Please design the hinge pin for a robot's sprung drive wheel. It passes through two fixed steel lugs, each 10 mm thick with a 20 mm bore and 63.6 mm apart, inner face to inner face. Between them swings a boss with two flanged bushes of 20.02 mm bore, each 21.5 mm long and ending 0.3 mm from its lug.

The wheel rocks the boss a few degrees, all day. Because the wheel sits off to one side, either lug can see up to 3.5 kN across the pin.

The pin goes in from the outside, through a 32 mm hole in a frame rail 32 mm away from the outer lug. Behind the inner lug there's free space. A technician must be able to take it out with hand tools. Volume is 600 a year.

At 3.5 kN the pin is loaded mainly in bending between bush and lug. Their middles are about 16 mm apart, so the moment is 56 N m. A 20 mm section takes that at 71 MPa, comfortable for C45. The pin is turned from bar in one chucking, parted off and blackened.

The running diameter is 19.96 mm, which leaves 0.06 in the bushes and lets the pin slide through the lugs by hand.

A 26 mm head, 4 thick, stops it at the outer lug and still passes the 32 mm hole in the rail. At the far end a groove 1.3 wide and 19 mm in diameter takes a standard circlip. The grip from head to groove is 83.8 mm against 83.6 over the lugs, so the clip goes on without force. A 1 mm chamfer leads the pin through the bushes.

CAD program (CadQuery, mm):

```python
"""Pivot pin."""

import cadquery as cq

RUNNING_PLAY = 0.04
PIVOT_D = 20
BOSS_L = 60
BUSH_FLANGE = 1.5
LUG_T = 10
LUG_GAP = BOSS_L + 2 * BUSH_FLANGE + 0.6

PIN_GRIP = LUG_GAP + 2 * LUG_T + 0.2
PIN_L, PIN_HEAD, PIN_GROOVE = PIN_GRIP + 5, (26, 4), (19, 1.3)  # DIN 471 groove

head = cq.Workplane("XY").circle(PIN_HEAD[0] / 2).extrude(-PIN_HEAD[1])
groove = (
    cq.Workplane("XY", origin=(0, 0, PIN_GRIP))
    .circle(PIVOT_D / 2)
    .circle(PIN_GROOVE[0] / 2)
    .extrude(PIN_GROOVE[1])
)

pin = (
    cq.Workplane("XY")
    .circle((PIVOT_D - RUNNING_PLAY) / 2)
    .extrude(PIN_L)
    .faces(">Z")
    .edges()
    .chamfer(1)
    .union(head)
    .cut(groove)
)

result = pin
```
